One handle drives three switch poles 1,200 mm apart, and this is the long middle piece of the rod that carries the motion from one pole's crank pin to the next. Each end meets a Ø25 stud shoulder 150 mm from the pin and takes the stud's Ø20.7 spigot, 15 mm long; the studs' outer ends are threaded M16, one left-hand and one right-hand, so that a fitter can turn the whole rod in place to bring the poles into step. The rod pushes or pulls with up to 42.5 N·m / 0.106 m = 400 N, its end eyes lie 15 mm below its axis, it stays out in rain and frost, and 600 are wanted each year.

A push of 400 N over 1,200 mm raises the question of buckling. A pipe Ø27 x 3 has a second moment of 16,500 mm⁴ and would buckle at about π² × 210,000 × 16,500 / 1,200² = 24 kN, so mild steel has ample reserve.

The pipe is sawn to 900 mm, the distance between the studs' shoulders. Its Ø21 bore takes their spigots, and its outside stands 1 mm proud of the shoulders all round, which gives the weld a ledge.

With both ends welded shut, the pipe could burst in the zinc bath. A Ø10 hole goes through both walls 25 mm from each end, just past the spigot, to let out air, zinc and later rain. The same holes take the bar that turns the rod.

They are also the weakest places. The low eyes add 400 × 15 = 6 N·m of bending, and with the pull this makes about 12 N/mm² there.

The model, in CadQuery:

```python
"""Interphase pipe, drawn standing on one end; in the rod it lies level, with +Y up. Its two cross holes take the bar that turns it, and let zinc and rain out."""

import cadquery as cq

EDGE_BREAK = 0.4  # on cut edges that a hand meets, where the piece is too large to tumble
DRAIN_D = 10
PHASE_PIPE_D = 27
PHASE_PIPE_WALL = 3
PHASE_PIPE_L = 900
STUD_SPIGOT_L = 15
PHASE_PIPE_HOLES = (STUD_SPIGOT_L + DRAIN_D, PHASE_PIPE_L - STUD_SPIGOT_L - DRAIN_D)  # upright, through both walls

pipe = (
    cq.Workplane("XY")
    .circle(PHASE_PIPE_D / 2)
    .extrude(PHASE_PIPE_L)
    .faces("<Z or >Z")
    .edges()
    .chamfer(EDGE_BREAK)
    .faces(">Z")
    .workplane()
    .hole(PHASE_PIPE_D - 2 * PHASE_PIPE_WALL)
)

cross_holes = (
    cq.Workplane("XZ")
    .pushPoints([(0, z) for z in PHASE_PIPE_HOLES])
    .circle(DRAIN_D / 2)
    .extrude(PHASE_PIPE_D, both=True)
)

result = pipe.cut(cross_holes)
```
